When a robot's camera head slips in its clamped hinge, it must not drag the clamping lever round and undo it; this part lies between the two and prevents that. The hinge axis is the datum: the lever has an M6 bolt and a base 11.5 mm across, the head's flat blade is 28 mm wide, and beside the blade the fixed mast offers a level step 17 mm below the axis, 14 mm wide at its narrowest. The slipping head drags with about 3 Nm; the bolt's length leaves up to 3 mm for the part, and 40 are made a year for outdoor use.

The mast's step is the only fixed thing within reach, so the washer gets a foot that stands on it. A 24 mm disc with a 6.3 mm hole spreads the lever's pressure over the blade, and a straight tab 20 mm wide runs down from it to 16.9 mm below the axis. That leaves 0.1 mm to the step: it goes on freely, yet it turns by only about 2° before a corner of the foot bears, even when the hole's play lets it sit 0.15 mm high on the bolt.

At 3 Nm and 7 mm from the middle, that corner presses with some 430 N on a narrow edge. I therefore take 7075, 2 mm thick. The shape is flat and needs no other operation than laser cutting, and it is anodised black.

The model, in build123d:

```python
"""Tab washer."""

from math import cos, radians, sin
from build123d import *

BLADE_FOOT = 17
TAB_WASHER_T = 2
CUT = Mode.SUBTRACT
HANG = (Align.CENTER, Align.CENTER, Align.MAX)
CENTRE = [(0, 0)]


def polar(r, angle, about=(0, 0)):
    return about[0] + r * cos(radians(angle)), about[1] + r * sin(radians(angle))


def mouths(start, end, at=CENTRE, axis="z"):
    """Places at `start` that look away from `end`. axis: x, y, z, or an angle for a radial line (at: across, z)."""
    if isinstance(axis, str):
        way, u, v = {"x": ((1, 0, 0), (0, 1, 0), (0, 0, 1)), "y": ((0, 1, 0), (1, 0, 0), (0, 0, 1)), "z": ((0, 0, 1), (1, 0, 0), (0, 1, 0))}[axis]
    else:
        way, u, v = polar(1, axis), polar(1, axis + 90), (0, 0, 1)
    way, u, v = Vector(way), Vector(u), Vector(v)
    return [Plane(way * start + u * a + v * b, u, way if start > end else -way).location for a, b in at]


def rod(d, start, end, at=CENTRE, axis="z", mode=Mode.ADD):
    with Locations(*mouths(start, end, at, axis)):
        Cylinder(d / 2, abs(end - start), align=HANG, mode=mode)


def hole(d, start, end, at=CENTRE, axis="z"):
    rod(d, start, end, at, axis, CUT)


def panel(us, vs, r=0, mode=Mode.ADD):
    """A rectangle in the sketch, between two pairs of coordinates."""
    w, h = abs(us[1] - us[0]), abs(vs[1] - vs[0])
    with Locations((sum(us) / 2, sum(vs) / 2)):
        RectangleRounded(w, h, r, mode=mode) if r else Rectangle(w, h, mode=mode)


def discs(d, at=CENTRE, mode=Mode.ADD):
    with Locations(*at):
        Circle(d / 2, mode=mode)


def both(v):
    return -v, v


with BuildPart() as washer:
    with BuildSketch():
        discs(24)
        panel(both(10), (0.1 - BLADE_FOOT, 0), 1)
    extrude(amount=TAB_WASHER_T)
    hole(6.3, TAB_WASHER_T, 0)

result = washer.part
```
